Please design the outer covering for the little fingertip of a powered glove, ten a year. Measure from the finger's end joint, along the finger. The covering reaches 28 mm beyond the joint. Toward the hand it meets a soft folding piece 9 mm before the joint, on a plane that leans 13 degrees from square, with its back edge toward the hand. A stiff ring lies over this meeting, and both pieces are sewn to it.

A second stiff ring, beyond the joint, and a grip pad are sewn on outside too. Rings and pad need a diameter of 20 mm. Inside, finger and a thin cap need at least 18 mm. A tendon of up to 53 N is stitched through the second ring, covering and cap; the cap takes the pull. The joint rests at 12 degrees and bends from 0 to 50. The pad side presses on drink cans, and the wearer can't report a sore spot.

The covering has to bend with the joint and be kind to skin, so it is one piece of 0.8 mm leather. That leaves 18.4 mm inside for finger and cap. I fold it up round a last from the palm side and trim it there; ten a year need no more tooling than this form.

The last has the joint's resting bend of 12 degrees, so the leather lies smooth when the hand is at rest. Its end is a dome 11.2 mm long, which makes 12 mm over the leather.

A folded piece must meet itself somewhere. I put the seam along the back and over the tip to its middle. The pad side stays unbroken, where the can presses and a ridge would hurt. The seam is edge to edge, so the rings outside lie flat. The open end is trimmed on the leaning plane, 9 mm before the joint, to butt against the folding piece.

The model, in CadQuery:

```python
"""Little tip. The origin is the end joint; z points to the back of the finger, and x toward the tip, square to the open end. The finger slopes 13 degrees down from x before the joint, and 25 after it."""

import math
import cadquery as cq

PALE_T = 0.8
SEAM_W = 0.4
GUSSET_REACH = (13, 11)
DOME_L = 12

# little finger
r = 10
tip = 28
pip = 26
dip = 12
second = 20

# (length, flexion from +x)
tip_bones = [(second, pip / 2), (tip, pip / 2 + dip)]


def along(angle, length):
    """A vector in the xz plane, flexed from +x."""
    a = math.radians(angle)
    return cq.Vector(length * math.cos(a), 0, -length * math.sin(a))


def dome(r, length):
    """A fingertip along +x."""
    return (
        cq.Workplane("XY")
        .moveTo(0, 0)
        .lineTo(length, 0)
        .ellipseArc(length, r, 0, 90)
        .close()
        .revolve(360, (0, 0, 0), (1, 0, 0))
    )


def bent_rod(r, bend_r, legs):
    """A finger last in the xz plane. legs: (length, flexion from +x); the first ends at the origin, and the last ends in a dome."""
    (length0, angle0), (length1, angle1) = legs
    setback = bend_r * math.tan(math.radians(angle1 - angle0) / 2)
    start = along(angle0, -length0)
    bend_start = along(angle0, -setback)
    bend_end = along(angle1, setback)
    end = along(angle1, length1 - DOME_L)

    centre = (
        cq.Workplane("XZ")
        .moveTo(start.x, start.z)
        .lineTo(bend_start.x, bend_start.z)
        .tangentArcPoint((bend_end.x, bend_end.z), relative=False)
        .lineTo(end.x, end.z)
        .wire()
    )
    rod = (
        cq.Workplane(cq.Plane(origin=start, xDir=(0, 1, 0), normal=along(angle0, 1)))
        .circle(r)
        .sweep(centre, transition="transformed")
    )
    end_dome = (
        dome(r, DOME_L - (bend_r - 1 - r))
        .rotate((0, 0, 0), (0, 1, 0), angle1)
        .translate(end)
    )
    return rod.union(end_dome)


def tip_last(wall):
    return bent_rod(r - wall, r + 1, tip_bones)


def seam(bones):
    """Where a piece that is wrapped round a finger meets itself, along the back. bones: (length, flexion), as for a finger last."""
    (length0, angle0), (length1, angle1) = bones
    back = along(angle0, -(length0 + DOME_L))
    front = along(angle1, length1 + DOME_L)
    return (
        cq.Workplane("XZ")
        .polyline([(back.x, back.z), (0, 0), (front.x, front.z), (front.x, 80), (back.x, 80)])
        .close()
        .extrude(SEAM_W / 2, both=True)
    )


begin = (GUSSET_REACH[1] - second) * math.cos(math.radians(pip / 2))

# What is kept when a blocked piece is trimmed.
keep = cq.Workplane("YZ", origin=(begin, 0, 0)).rect(600, 600).extrude(2 * tip - begin)

# Damp leather laid on a last and trimmed.
result = tip_last(0).intersect(keep).cut(tip_last(PALE_T)).cut(seam(tip_bones))
```
